- Collects the current of a row of thyristors in a mains stabiliser and passes it to two cable lugs: up to 132 A, continuous.
- Datum: middle of the crest of a live aluminium rib, 16 wide, which ends at x = ±128.4. The part lies on it and shares its current.
- Seven brass contact bushes, 11 across, press on it from above. Their M4 screws go through into the rib at x = 0, ±36, ±72 and ±108.
- The bushes' seats are 3 above the crest.
- A circuit board covers the rib as far as x = -132. Two M6 lug studs stand beyond it, at x = -141 and -158.
- Thyristor leads pass upward on both sides, their inner faces at y = ±10.3, the last one ending at x = -123.2. Keep 2.5 from them.
- The earthed cover is at x = -181.5; keep 5.5.
- Warm, dry air. 2,400 a year.

From the first bush on, the aluminium carries most of the current. Outside that bush nothing presses the bar on the rib, so the copper is alone. That stretch sets the section.

It is copper, 3 thick as the bushes' seats ask, cut flat by laser, and tinned because bare copper on aluminium corrodes. Round the two studs it widens to 22. Beside a 6 mm stud hole 16 x 3 = 48 mm² remain, so 132 A gives 2.8 A/mm².

Along the rib it is 14 wide. That leaves 3.3 to the thyristor leads; the rib's full 16 would leave 2.3, less than the 2.5 required. Between the wide end and the first bush, 14 x 3 = 42 mm² carry the whole 132 A: 3.1 A/mm², the highest in the bar, but over less than 15 mm. At the M4 holes only 28.5 mm² of copper are left, but there the bushes press the bar on the rib, which takes over most of the current.

The wide end is 40 long, from x = -168 to -128. It stops nearly 5 short of the last lead, and its outer edge is 13.5 from the earthed cover. The studs are pressed in 17 apart, so 14 mm washers fit side by side.

CAD program (build123d, mm):

```python
"""Bus bar. Lies on the rib's crest under the board's contact bushes, and carries the studs beyond the board's end."""

from build123d import *

COPPER_T, BUS_W, BUS_END, ROOT_R, STUD_MARGIN = 3, 14, 116, 1.5, 10
BUS_STUD_XS, BUS_LAND_W, BUS_LAND_L = (-158, -141), 22, 40  # main lead, bypass lead
SEAT_PITCH = 18
CELL_XS = [2 * SEAT_PITCH * k for k in range(-3, 4)]  # the M4 screws, one through each contact bush
CLEARANCE = {3: 3.4, 4: 4.5, 5: 5.5, 6: 6.6, 10: 11}

start = BUS_STUD_XS[0] - STUD_MARGIN
with BuildPart() as bar:
    with BuildSketch() as outline:
        with Locations((start, 0)):
            Rectangle(BUS_END - start, BUS_W, align=(Align.MIN, Align.CENTER))
            Rectangle(BUS_LAND_L, BUS_LAND_W, align=(Align.MIN, Align.CENTER))
        fillet(outline.vertices(), ROOT_R)
        for d, xs in ((CLEARANCE[4], CELL_XS), (6, BUS_STUD_XS)):
            with Locations(*[(x, 0) for x in xs]):
                Circle(d / 2, mode=Mode.SUBTRACT)
    extrude(amount=COPPER_T)

result = bar.part
```
